A cylindrical fuse must show its rating for as long as it is in use. The marking goes round the insulating body, between two metal end caps.

Requirements, with positions from the middle of the body:
1. The body is 9.4 mm across. The caps begin 9.45 mm to each side and are 10.3 mm across.
2. Spring clips grip the caps, so the marking must stay below their diameter everywhere.
3. Four pressed dents in the body, from 2.85 to 4.85 mm below the middle, should be hidden.
4. The surface runs at up to 95 °C, and near 130 °C for some minutes in an overload.
5. It must not conduct between the caps.
6. 2,000,000 a year, applied by machine.

Polyester film insulates and withstands these temperatures, and it can be printed and die-cut on the roll. A plain rectangle with adhesive on its back is enough.

The film is 0.05 mm thick. Even where two layers overlap, the body measures about 9.6 mm, well under the caps' 10.3 mm.

Along the axis it is 15.3 mm long. That covers the dents and leaves 1.8 mm to each cap, so a label wrapped slightly off centre still doesn't ride up on a rim.

Round the body it covers 384°, a full turn and a lap of 2 mm. The lap bonds film to film, so the seam doesn't depend on the body's surface alone. The outer end steps up by one layer and lies flat on the inner one.

The part in OpenSCAD (millimetres):

```openscad
// Label.

$fn = 180;

TUBE_D = 9.4;
LABEL_L = 15.3;
LABEL_T = 0.05;
// the outer end rises by one layer, and lies on the inner one for so many degrees
LABEL_LAP = 24;
LABEL_STEP = 0.06;
LABEL_ARCS = [270 + LABEL_LAP / 2, 90 + LABEL_LAP / 2];  // it rises over the last quarter turn

function arc(r, start, size) =
    let (n = ceil(size * $fn / 360))
    [for (i = [0 : n]) let (a = start + size * i / n) r * [cos(a), sin(a)]];

// one face of the label: the wrap, a short straight step along its tangent, and the outer end
function side(r) =
    let (
        a = LABEL_ARCS[0],
        step = LABEL_STEP * [-sin(a), cos(a)]
    )
    concat(
        arc(r, 0, a),
        [for (p = arc(r, a, LABEL_ARCS[1])) p + step]
    );

function reversed(points) = [for (i = [len(points) - 1 : -1 : 0]) points[i]];

module label() {
    linear_extrude(height = LABEL_L, center = true)
        polygon(concat(side(TUBE_D / 2 + LABEL_T), reversed(side(TUBE_D / 2))));
}

label();
```
